Two small motors swing the mirrors that steer a printer's laser. In each, a magnet on the shaft turns inside a fixed coil. We need the body that holds coil and front bearing and closes the magnet's field.

Distances run along the shaft from the mirror's middle.

- Mount: a 24 mm bore that begins at 16 mm. The body must slide in and be clamped by a set screw from the side.
- Front bearing: 4 × 9 × 4 mm, front face at 17.5 mm, pressed toward the mirror with 6 N. Only its outer ring may be touched.
- Coil: 15.9 mm outside diameter, from 22 to 53 mm.
- Magnet: 10 mm diameter, bored 5.1 mm, magnetised across to 1.3 T, from 26.5 to 48.5 mm.
- Rear cap: seats at 56 mm, with a 15.97 mm spigot reaching in to 54 mm. Two M2 screws, 10 mm either side of the axis, reach in to 50.6 mm.
- Both bearings must line up.
- 3,000 a year.

The body is part of the magnetic circuit, so it has to be soft steel. Free-cutting steel turns quickly, and 5 µm of nickel keeps rust off.

**Wall:** outside 23.97 mm slides into the 24 mm mount, and the 16 mm bore takes the coil, which leaves 4 mm. The field at the bore is about 1.3 × (5² − 2.55²) / 8² = 0.38 T. The wall gathers it to 0.38 × 8 / 4 = 0.76 T, about half of what soft steel carries before it saturates.

**Bores:** they widen toward the rear: 7.8, 9.02 and 16 mm. All can be bored from one end in one clamping, so the bearing's seat runs true to the bore that centres the rear cap and its bearing.

**Front lip:** it is 1.5 mm thick and takes the 6 N. Its 7.8 mm hole leaves only the bearing's outer ring in contact.

**Threads:** the two M2 holes lie in the middle of the wall with 1 mm of steel on each side. They are 8.4 mm deep, and overlap the magnet's length by only 0.9 mm.

The part in CadQuery (millimetres):

```python
"""Galvo housing."""

import cadquery as cq

SHAFT_CHAMFER = 0.5
GALVO_D = 24
GALVO_REACH = 16
SLIP = 0.03
BEARING_D = 9
BEARING_LIP = 7.8
HOUSING_Z = (GALVO_REACH, 56)
BEARINGS_Z = (17.5, 54)
BEARING_SEAT = BEARING_D + 0.02
STATOR_D = 16
WINDING_Z = (22, 53)
BELL_Z = (BEARINGS_Z[1], 65)
DETECTOR_HOLES = [(0, -10), (0, 10)]
BOARD_T = 1.6
SCREW_D, SCREW_LENGTH = 2, 16  # Cap screw M2x16

housing = (
    cq.Workplane("XY", origin=(0, 0, HOUSING_Z[0]))
    .circle((GALVO_D - SLIP) / 2)
    .extrude(HOUSING_Z[1] - HOUSING_Z[0])
    .edges("%CIRCLE")
    .chamfer(SHAFT_CHAMFER)
    .faces(">Z")
    .workplane()
    .hole(BEARING_LIP)
    .faces(">Z")
    .workplane()
    .hole(BEARING_SEAT, HOUSING_Z[1] - BEARINGS_Z[0])
    .faces(">Z")
    .workplane()
    .hole(STATOR_D, HOUSING_Z[1] - WINDING_Z[0])
    .faces(">Z")
    .workplane(offset=BELL_Z[1] + BOARD_T - HOUSING_Z[1])
    .pushPoints(DETECTOR_HOLES)
    .hole(SCREW_D, SCREW_LENGTH + 3)
)

result = housing
```
